- Hides the mounting plate and bolts of a counter-top robot arm. It is wiped daily and carries no load.
- Datum: the arm's upright axis at counter level; +y is the back.
- Plate on the counter: 173 x 173 x 9.5, with bolts at x and y = ±72.
- Foot on the plate: flange 118 square up to z = 16.5, with screw heads up to 22.5 within x = ±44; above that a Ø97 barrel.
- A turning housing of Ø100 starts at z = 49 and stays in place. The arm's shoulder juts out from it over the plate, with its underside at z = 60.
- A separate hatch already stands behind the foot, from y = 20 to the back. It is 101.6 wide at z = 38 and widens downwards, with sides leaning 3°.
- Must come off by hand, without tools, and bare all four bolts.
- Room: 200 x 200, and 45 high.
- 600 a year.

The arm can't be lifted out, so a closed ring would be trapped. I leave the back open: the cover rises over the foot's flange and slides off forwards. A lift of 17.5 brings its rim to 18, over the flange, and its top to 54.5, still 5.5 under the shoulder. The opening is 102 wide at the top and passes the Ø100 housing with 1 mm a side.

At 600 a year, an injection-moulded ABS shell with 2.5 walls suits a visible piece that is wiped daily. It is 180 square and reaches 37 above the counter, with 1.5° of draft and a top edge rounded to 4.

The opening's edges lean 3° like the hatch's and leave 0.2 a side. They widen downwards, so the hatch guides the cover as it drops. The same lean lets the mould shut steel on steel there.

Six ribs stand on the plate and hold the rim 0.5 above the counter. The Ø106 hole leaves over 4 round the foot's barrel. Nothing is screwed; the cover simply rests.

The part in CadQuery (millimetres):

```python
"""Plinth cover. Open at the back: it lifts over the plate and slides off forward, and bares all the mounting bolts under the finished arm."""

import math
import cadquery as cq

PLINTH, PLINTH_HIGH, PLINTH_CORNER, PLINTH_EDGE, PLINTH_HOLE, PLINTH_GAP = 180, 37, 12, 4, 106, 0.5
PLINTH_WALL = 2.5
PLINTH_DRAFT = 1.5
PLINTH_RIB = 1.3
HATCH = 102
SHUT_OFF = 3  # lean of the edges between cover and hatch, along which their moulds shut steel on steel
PLATE_THICK = 9.53


def tan(angle):
    return math.tan(math.radians(angle))


def plinth_body(inset=0):
    side = PLINTH - 2 * inset
    outline = cq.Sketch().rect(side, side).vertices().fillet(PLINTH_CORNER - inset)
    return (
        cq.Workplane("XY", origin=(0, 0, PLINTH_GAP))
        .placeSketch(outline)
        .extrude(PLINTH_HIGH - PLINTH_GAP - inset, taper=PLINTH_DRAFT)
        .faces(">Z")
        .edges()
        .fillet(PLINTH_EDGE - inset)
    )


def plinth_hole():
    depth = PLINTH_WALL + 1
    radius = PLINTH_HOLE / 2
    return cq.Workplane(
        obj=cq.Solid.makeCone(radius - depth * tan(3), radius, depth, pnt=cq.Vector(0, 0, PLINTH_HIGH - depth))
    )


def hatch_zone(width, start):
    """The strip from the foot to the back that the hatch takes, with draft"""
    high = PLINTH_HIGH + 1
    top = width / 2
    foot = top + tan(SHUT_OFF) * high
    return (
        cq.Workplane("XZ", origin=(0, start, 0))
        .polyline([(-foot, 0), (foot, 0), (top, high), (-top, high)])
        .close()
        .extrude(-PLINTH)
    )


def plinth_shell():
    return plinth_body().cut(plinth_body(PLINTH_WALL)).cut(plinth_hole())


cover = plinth_shell()

# ribs that stand on the plate
rib_high = PLINTH_HIGH - PLATE_THICK - 2
rib_growth = 2 * rib_high * tan(0.6)
rib = (
    cq.Workplane("XY", origin=(0, 0, PLATE_THICK))
    .rect(7, PLINTH_RIB)
    .workplane(offset=rib_high)
    .rect(7 + rib_growth, PLINTH_RIB + rib_growth)
    .loft(ruled=True)
)
for angle in (180, 270, 360):
    for y in (-PLINTH / 4, PLINTH / 4):
        cover = cover.union(rib.translate((PLINTH / 2 - 5.5, y, 0)).rotate((0, 0, 0), (0, 0, 1), angle))

result = cover.cut(hatch_zone(HATCH, 0))
```
